This is the upper half of a floor robot's swivelling drive head; it carries 1.3 N, or 3.1 N when a hand presses the robot, takes 0.8 N of pull at the floor 10 mm below the axle, and swings at up to 300 rpm. From the spindle's axis and the axle's height, a fixed plate lies at 12.8 mm with a 6.2 mm bore 1.8 mm deep, under it a washer 14 x 8 x 1 mm; the 2 mm spindle carries a pinion up to 8.2 mm and a gear hub from 17.6 mm. The 2 mm axle has a crown gear 14 mm across at x 2.7 to 5.2 that meshes with the pinion, hubs 4.4 mm across that end at x ±10.8, pushed toward +x, where 0.1 mm of play is allowed, and tyres 20.6 mm across at x 6.6 to 10.1 on both sides; the well is 33.5 mm wide, the lower half offers 5 mm sockets 1 mm deep at y ±10.2 with 2.6 mm holes, and 200,000 are needed yearly.

Axle, spindle and plate all run directly in or on this piece, so it is moulded in acetal. It ends at the axle's height: each bearing is then an open half bore of 2.15 mm and needs no slide. With 3.1 N on two walls that taper to 0.9 mm at the axle, the pressure is 3.1 / (2 x 2 x 0.9) = 0.86 MPa.

The wall at +x stands 0.06 mm from the hub at the axle's height and so sets the gear's depth; the other leaves 0.2 mm. Draft takes 0.03 mm of each at the hub's top, 2.2 mm higher, which leaves 0.03 and 0.17 mm.

A 6 mm neck turns in the plate. The spindle runs in a 2.1 mm bore 8.8 mm long, which keeps the turret upright against the pull at the floor. A rim 0.7 mm high keeps dust off the washer and, being lower than it, never touches the plate.

The roof is 1.2 mm thick, with reliefs over the tyres that leave them a radius of 11 mm. Two bosses enter the sockets and take the screws.

The model, in CadQuery:

```python
"""Turret, neck up. z is measured from the floor, so the axle's height is z = 10."""

from math import radians, tan
import cadquery as cq

CENTRE = [(0, 0)]

WALL = 1.2
DRAFT = 0.75  # degrees
LEAD = 0.3  # lead-in chamfer
CLOSE_D = 2.1
RUN_D = 2.15
SMALL_L = 6
SMALL_PILOT = 1.8
SMALL_BOSS = 4.8
TURRET_R = 16
TURRET_TOP = 21.8
WASHER_D = 14
NECK_D = 6
NECK_Z = 27.4
PINION_L = 4
CROWN_PINION_Z = 14.2
TYRE_D = 20
TYRE_W = 3.5
TYRE_X = 6.6
TYRE_ROOM, RELIEF_L = 11, 7  # the radius that the roof's reliefs leave free for a tyre, which is 20.6 across once it is stretched on, and their length
AXLE_Z, AXLE_L = TYRE_D / 2, 29.2
HUB_OUT = 10.8
THRUST_GAP, END_GAP = 0.06, 0.2  # the mesh pushes crown and right wheel against the right wall, which so sets its depth
TURRET_SCREWS = [(0, 10.2), (0, -10.2)]
TURRET_SEAT_Z = AXLE_Z - 1


def lean(height):
    """How far a drafted wall leans over that height."""
    return abs(height) * tan(radians(DRAFT))


def facing_down(z):
    """A workplane at that height, seen from below."""
    return cq.Workplane(cq.Plane((0, 0, z), (1, 0, 0), (0, 0, -1)))


def holes(body, places, d, mouth, end, lead=LEAD):
    """Straight holes with a lead-in at the mouth, drilled from below."""
    return (
        body.copyWorkplane(facing_down(mouth))
        .pushPoints(places)
        .cskHole(d, d + 2 * lead, 90, depth=end - mouth)
    )


def bearing_walls(root):
    """The two walls in which the axle runs, outside the wheels, at the height of their root."""
    return (
        cq.Sketch()
        .push([(side * (HUB_OUT + gap - lean(root - AXLE_Z) + WALL / 2), 0) for side, gap in ((1, THRUST_GAP), (-1, END_GAP))])
        .rect(WALL, 2 * TURRET_R)
        .reset()
        .circle(TURRET_R - WALL / 2, mode="i")
    )


roof, r = TURRET_TOP - WALL, TURRET_R - lean(TURRET_TOP - AXLE_Z)
rim, hub = WASHER_D / 2 + 0.15, CROWN_PINION_Z + PINION_L + 0.2

turret = (
    cq.Workplane("XZ")
    .polyline([
        (0, hub), (2.4, hub), (2.5, roof), (r - WALL, roof), (TURRET_R - WALL, AXLE_Z), (TURRET_R, AXLE_Z), (r, TURRET_TOP),
        (rim + 1.2, TURRET_TOP), (rim + 1.1, TURRET_TOP + 0.7), (rim + 0.1, TURRET_TOP + 0.7), (rim, TURRET_TOP), (NECK_D / 2 + 0.03, TURRET_TOP),
        (NECK_D / 2 - 0.02, NECK_Z - 0.5), (NECK_D / 2 - LEAD, NECK_Z - 0.2), (0, NECK_Z - 0.2),
    ])
    .close()
    .revolve(360, (0, 0, 0), (0, 1, 0))
)
turret = turret.edges("%CIRCLE").filter(lambda e: abs(e.radius() - (r - WALL)) < 1e-3).fillet(0.5)
turret = turret.edges("%CIRCLE").filter(lambda e: abs(e.radius() - r) < 1e-3).fillet(1.2)

# reliefs over the tyres
relief = (
    cq.Sketch()
    .push([(side * (TYRE_X + TYRE_W / 2), 0) for side in (1, -1)])
    .rect(TYRE_W + 1, RELIEF_L)
    .reset()
    .vertices()
    .fillet(0.6)
)
turret = turret.cut(
    cq.Workplane("XY", origin=(0, 0, roof)).placeSketch(relief).extrude(AXLE_Z + TYRE_ROOM - roof, taper=DRAFT)
)

turret = turret.union(facing_down(roof).placeSketch(bearing_walls(roof)).extrude(roof - AXLE_Z, taper=DRAFT))
turret = turret.cut(
    cq.Workplane("YZ", origin=(0, 0, AXLE_Z)).circle(RUN_D / 2).extrude((AXLE_L - 2) / 2, both=True)
)

turret = turret.union(
    facing_down(roof)
    .pushPoints(TURRET_SCREWS)
    .circle(SMALL_BOSS / 2 + lean(roof - TURRET_SEAT_Z))
    .extrude(roof - TURRET_SEAT_Z, taper=DRAFT)
)
pilot_end = TURRET_SEAT_Z + SMALL_L - 1
turret = holes(turret, TURRET_SCREWS, SMALL_PILOT, TURRET_SEAT_Z, pilot_end)
turret = turret.cut(
    cq.Workplane("XY", origin=(0, 0, pilot_end))
    .pushPoints(TURRET_SCREWS)
    .circle(SMALL_PILOT / 2)
    .extrude(roof - pilot_end, taper=DRAFT)
)
turret = holes(turret, CENTRE, CLOSE_D, hub, NECK_Z)  # the spindle runs here, and keeps the turret upright against the tyres' pull

result = turret
```
